The robot's battery hangs in an opening in the floor plate. A tray carries its weight from below; your part keeps it from jumping up when the robot hits a door sill or rides in a van.

Take the plate's top as zero and the battery's centre as origin. The battery is 180 wide and 150 long, weighs 4.6 kg, and its top is at 70. A foam pad, 40 × 120 × 3 with its length along the battery's, goes between the two and wants about 1 mm of squeeze. A pad of the same size, lying crosswise, is glued to the battery's front and back ends; it reaches 18 above the plate and wants the same squeeze against your part. The opening ends 80 in front of and behind the centre; the plate has one M4 thread on the centreline at 90 each way. Other units begin at 101, and cables cross at 75 above the plate. The battery's socket is 66 to one side, so leave that free. Design for 90 N upward, twice the battery's weight. 1,000 a year, indoors.

This is a hold-down over a box, so a strip of sheet folded four times into a hat does it: laser cut and bent, with no tool to pay for. Galvanised steel needs no paint afterwards.

The crown's underside is 72 mm above the plate, 2 mm over the battery, which squeezes the 3 mm pad by 1. The legs stand 154 mm apart inside, so the 150 mm battery has 2 mm at each end, which squeezes the 3 mm pads there by 1. The top of the crown is at 74, just under the cables.

The strip is 40 mm wide, like the pad, and leaves the socket free. It is 2 mm thick: with 90 N spread over the pad's 120 mm, the crown sees 45 N × (78 − 30) mm = 2,160 N mm, or 81 MPa on 26.7 mm³. The feet end at 99, and their 4.5 mm holes at 90 leave the screw heads clear of the bends.

The model, in FreeCAD:

```python
"""Battery strap. z = 0 is the ground, 74 below the floor plate's top."""

import math
import FreeCAD as App
import Part
from FreeCAD import Vector

CLEAR = {2: 2.4, 3: 3.4, 4: 4.5, 5: 5.5, 6: 6.6}  # clearance holes
FLOOR_Z = 70
FLOOR_T = 4
FLOOR_TOP = FLOOR_Z + FLOOR_T
BATTERY, BATTERY_PLAY, TRAY_Z, SHEET_T, SHEET_R = (180, 150, 110), 2, 32, 2, 2  # foam pads fill the play
TRAY_FLANGE = 99
TRAY_SCREW_Y = 90
STRAP_W = 40
BATTERY_TOP = TRAY_Z + SHEET_T + BATTERY[2]


def shape(points):
    """A polygon on the YZ plane; a third number rounds that square corner."""
    corners = [Vector(0, p[0], p[1]) for p in points]
    bends = []
    for i, corner in enumerate(corners):
        radius = points[i][2] if len(points[i]) > 2 else 0
        if not radius:
            bends.append([corner])
            continue
        back = (corners[i - 1] - corner).normalize() * radius
        ahead = (corners[(i + 1) % len(corners)] - corner).normalize() * radius
        middle = corner + (back + ahead) * (1 - math.sqrt(0.5))
        bends.append([corner + back, middle, corner + ahead])
    edges = []
    for bend, following in zip(bends, bends[1:] + bends[:1]):
        if len(bend) == 3:
            edges.append(Part.Arc(*bend).toShape())
        edges.append(Part.LineSegment(bend[-1], following[0]).toShape())
    return Part.Face(Part.Wire(edges))


def bent(line, thickness, radius):
    """The section of a sheet that follows a middle line with square corners."""
    points = [Vector(0, y, z) for y, z in line]
    ways = [(b - a).normalize() for a, b in zip(points, points[1:])]
    lefts = [Vector(0, -way.z, way.y) * (thickness / 2) for way in ways]
    sides = []
    for side in (1, -1):
        first = points[0] + lefts[0] * side
        last = points[-1] + lefts[-1] * side
        corners = []
        for p, a, b in zip(points[1:], lefts, lefts[1:]):
            corner = p + (a + b) * side
            corners.append((corner.y, corner.z, radius + thickness * (a.cross(b).x * side < 0)))
        sides.append([(first.y, first.z), *corners, (last.y, last.z)])
    return shape(sides[0] + sides[1][::-1])


STRAP_HOLES = [(0, -TRAY_SCREW_Y), (0, TRAY_SCREW_Y)]


def hat_line(half, foot, crown):
    return [(-TRAY_FLANGE, foot), (-half, foot), (-half, crown), (half, crown), (half, foot), (TRAY_FLANGE, foot)]


HAT_HALF = BATTERY[1] / 2 + BATTERY_PLAY + SHEET_T / 2
STRAP_LINE = hat_line(HAT_HALF, FLOOR_TOP + SHEET_T / 2, BATTERY_TOP + BATTERY_PLAY + SHEET_T / 2)

section = bent(STRAP_LINE, SHEET_T, SHEET_R)
strap = section.translated(Vector(-STRAP_W / 2, 0, 0)).extrude(Vector(STRAP_W, 0, 0))
for x, y in STRAP_HOLES:
    strap = strap.cut(Part.makeCylinder(CLEAR[4] / 2, SHEET_T + 2, Vector(x, y, FLOOR_TOP - 1)))

result = strap
Part.show(result)
```
